Please design the lower half of a telescoping thigh strut for a powered leg frame; one pattern should serve left and right, twenty a year. Distances run down the thigh from the hip axis, with the slide at zero.

At 420 mm it carries the knee actuator, 98 mm across, by eight M3 on an 85 mm circle, one of them straight below its centre; a 43 mm boss turns through its middle. The upper strut's tongue, 51.6 mm wide, slides behind it, 10 mm up and 40 mm down from zero. Two 5 mm pins in that tongue, at 213 and 280 mm, must end the travel.

Guides, pad supports and strap fittings share M3 screws in pairs, 31 mm each side of the middle, at 147, 170, 203.5, 237, 270.5, 304 and 327 mm. The guides at 203.5 and 304 pass on the torque.

It sees 15 N m in its own plane, and must let the knee turn 30 degrees each way about the thigh. Sweat reaches it.

Stiff in its plane and soft in twist means a thin flat plate. I take 2 mm phenolic laminate, cut flat: it springs back where aluminium would take a set, and doesn't corrode in sweat.

The plate is 70 mm wide along the guides, which leaves 2.3 mm outside the screw holes. Below them it narrows to a 56 mm neck. There 15 N m give 15,000/(2 x 56²/6) = 14 MPa, which is modest. From the last guide to the actuator, 62 mm are free to twist. If they take all 30 degrees, the faces shear by 2 x 0.524/62 = 1.7% on average, so this wants a test; the upper strut should share it.

Two slots, 6 x 55 mm, give the 5 mm pins their 50 mm of travel and stop them at the ends. They lie on the middle line, where in-plane bending is least. A 47 mm hole clears the turning boss by 2 mm. The outline is symmetrical, so one plate fits both legs.

The part in CadQuery (millimetres):

```python
"""Lower thigh plate. The hip axis passes through the origin and Y runs up the thigh, so distances down it are negative; z = 0 is the outer face of the upper strut's tongue."""

import math
import cadquery as cq

SLIDE_RANGE = (-40, 10)
THIGH = 420
ACT_R = 49
MOUNT_R, MOUNT_COUNT = 42.5, 8  # for the knee actuator's M3 screws
PLATE = 2
OUTPUT_HOLE_D = 47
LOWER_FROM, LOWER_TO = 140, 334  # the lower plate's broad part
GUIDE_LIP = 2.5
LOWER_HALF, NECK_HALF, SCREW_ROW = 35, 28, 31
BRIDGES = (170, 237, 270.5)
GUIDES = (203.5, 304)
PAD_POSTS = (147, 327)
STOP_PINS, STOP_PIN_D, SLOT_WIDE = (213, 280), 5, 6

NECK_END = -THIGH + math.sqrt(ACT_R**2 - NECK_HALF**2)  # where the neck meets the actuator's disc

plate = (
    cq.Workplane("XY")
    .workplane(offset=GUIDE_LIP)
    .moveTo(-NECK_HALF, NECK_END)
    .threePointArc((0, -THIGH - ACT_R), (NECK_HALF, NECK_END))
    .lineTo(NECK_HALF, -LOWER_TO - 18)
    .lineTo(LOWER_HALF, -LOWER_TO - 3)
    .lineTo(LOWER_HALF, -LOWER_FROM)
    .lineTo(-LOWER_HALF, -LOWER_FROM)
    .lineTo(-LOWER_HALF, -LOWER_TO - 3)
    .lineTo(-NECK_HALF, -LOWER_TO - 18)
    .close()
    .extrude(PLATE)
)
plate = plate.edges("|Z and (not >Y)").fillet(12)
plate = plate.edges("|Z and >Y").fillet(3)

plate = (
    plate.faces(">Z")
    .workplane(origin=(0, -THIGH, 0))
    .hole(OUTPUT_HOLE_D)
    .polarArray(MOUNT_R, 0, 360, MOUNT_COUNT)
    .hole(3.4)
)
plate = (
    plate.faces(">Z")
    .workplane(origin=(0, 0, 0))
    .pushPoints([(way * SCREW_ROW, -down) for way in (-1, 1) for down in BRIDGES + GUIDES + PAD_POSTS])
    .hole(3.4)
    .pushPoints([(0, sum(SLIDE_RANGE) / 2 - down) for down in STOP_PINS])  # the slots' ends stop the slide
    .slot2D(SLIDE_RANGE[1] - SLIDE_RANGE[0] + STOP_PIN_D, SLOT_WIDE, 90)
    .cutThruAll()
)

result = plate
```
